Some 5,000 caps a year are needed to hold a soft wiper ring on the end of a ball screw nut, and the cap must pass with the nut through a 28 mm housing bore. Measured from the nut's end face, the wiper has a 20.9 mm flange with a rim bead 2 mm high, to be squeezed by 0.3 mm, a 17.9 mm neck that ends at 5.8 mm, and at 180° a tab 2.4 mm wide that stands out 0.8 mm. On a 24.2 mm circle the nut has four M1.6 threads, 4.1 mm deep, at 45°, 135°, 225° and 315°, and a 1.6 mm hole, 2 mm deep, at 90° to keep the wiper in step with the thread; the screws are 7 mm long with 2.4 mm heads, and the cap sees grease, coolant mist and 10 to 60 °C.

Grease, mist and a light load suit PA6-GF30, moulded in a two-plate tool with 1° of draft. At 27.4 mm outside, the cap has 0.3 mm of room all round in the housing bore.

It is stepped. The outer ring is 3.5 mm thick, so 3.5 mm of each screw enters the steel, ten turns of thread. The 21.2 mm boss clears the screw heads by 0.3 mm and rises to 5.8 mm round the wiper's neck. Inside, a ledge 1.7 mm deep gives the bead its squeeze, and a 2.5 mm notch takes the tab. A single 1.5 mm peg lets the cap on one way only. Hollows in the hidden face leave a 1.6 mm roof and keep the walls even. The tightest spots are the 0.7 mm walls beside the screw holes.

CAD program (build123d, mm):

```python
"""Rear cap."""

from math import cos, radians, sin, tan
from build123d import *

CAP_H, CAP_WALL, DRAFT = 5.8, 1, 1
REAR_D, REAR_T, REAR_EDGE = 27.4, 3.5, 0.1  # passes through the housing's bore
REAR_BOSS, REAR_SCREWS = 21.2, 24.2
MOUTH_D, CAP_EDGE, CAP_ROOT = 18.3, 0.4, 0.3
CORED = [(0, 62), (71, 24), (109, 24), (180, 62), (270, 62)]  # hollows behind the cap, by angle and span
CORED_ROOF = 1.6
PEG_AT = 90
PEG_D = 1.5
PEG_L = 1.5
SCREW_HOLE = 1.7
WIPER_D = 20.9
WIPER_PLAY = 0.1
BEAD_H = 2
BEAD_SQUEEZE = 0.3
TAB_W = 2.4


def polar(r, angle, z=0):
    return Vector(r * cos(radians(angle)), r * sin(radians(angle)), z)


def screw_places(circle):
    return [polar(circle / 2, 45 + 90 * k) for k in range(4)]


def sector(radius, span):
    with BuildSketch() as fan:
        with BuildLine():
            rim = CenterArc((0, 0), radius, -span / 2, span)
            Polyline(rim @ 1, (0, 0), rim @ 0)
        make_face()
    return fan.sketch


outside = REAR_D
thickness = REAR_T
boss = REAR_BOSS
screws = REAR_SCREWS
edge = REAR_EDGE

lean, seat, mouth = tan(radians(DRAFT)), (WIPER_D + WIPER_PLAY) / 2, MOUTH_D / 2
rim, ledge = outside / 2 - thickness * lean, BEAD_H - BEAD_SQUEEZE
fans = [Rot(Z=angle) * sector(outside / 2 - CAP_WALL, span) for angle, span in CORED]
with BuildPart() as part:
    with BuildSketch(Plane.XZ) as profile:
        Polygon((seat + ledge * lean, 0), (outside / 2, 0), (rim, thickness), (boss / 2, thickness),
                (boss / 2 - (CAP_H - thickness) * lean, CAP_H), (mouth, CAP_H),
                (mouth + (CAP_H - ledge) * lean, ledge), (seat, ledge), align=None)
        fillet(profile.vertices().sort_by_distance((boss / 2, thickness))[0], CAP_ROOT)
        chamfer([profile.vertices().sort_by_distance(corner)[0] for corner in ((rim, thickness), (boss / 2, CAP_H))], edge)
    revolve(axis=Axis.Z)
    # the hollows, the notch for the wiper's tab, and the peg
    with BuildSketch() as hollows:
        add(fans)
        Circle(seat + CAP_WALL, mode=Mode.SUBTRACT)
        fillet(hollows.vertices(), CAP_EDGE)
    extrude(amount=thickness - CORED_ROOF, taper=DRAFT, mode=Mode.SUBTRACT)
    with BuildSketch():
        with Locations((-seat - CAP_WALL / 2, 0)):
            Rectangle(2 * CAP_WALL, TAB_W + WIPER_PLAY)
    extrude(amount=ledge, taper=DRAFT, mode=Mode.SUBTRACT)
    with BuildSketch():
        with PolarLocations(screws / 2, 1, PEG_AT):
            Circle(PEG_D / 2)
    extrude(amount=-PEG_L, taper=DRAFT)
    with Locations(screw_places(screws)):
        Hole(SCREW_HOLE / 2)

result = part.part
```
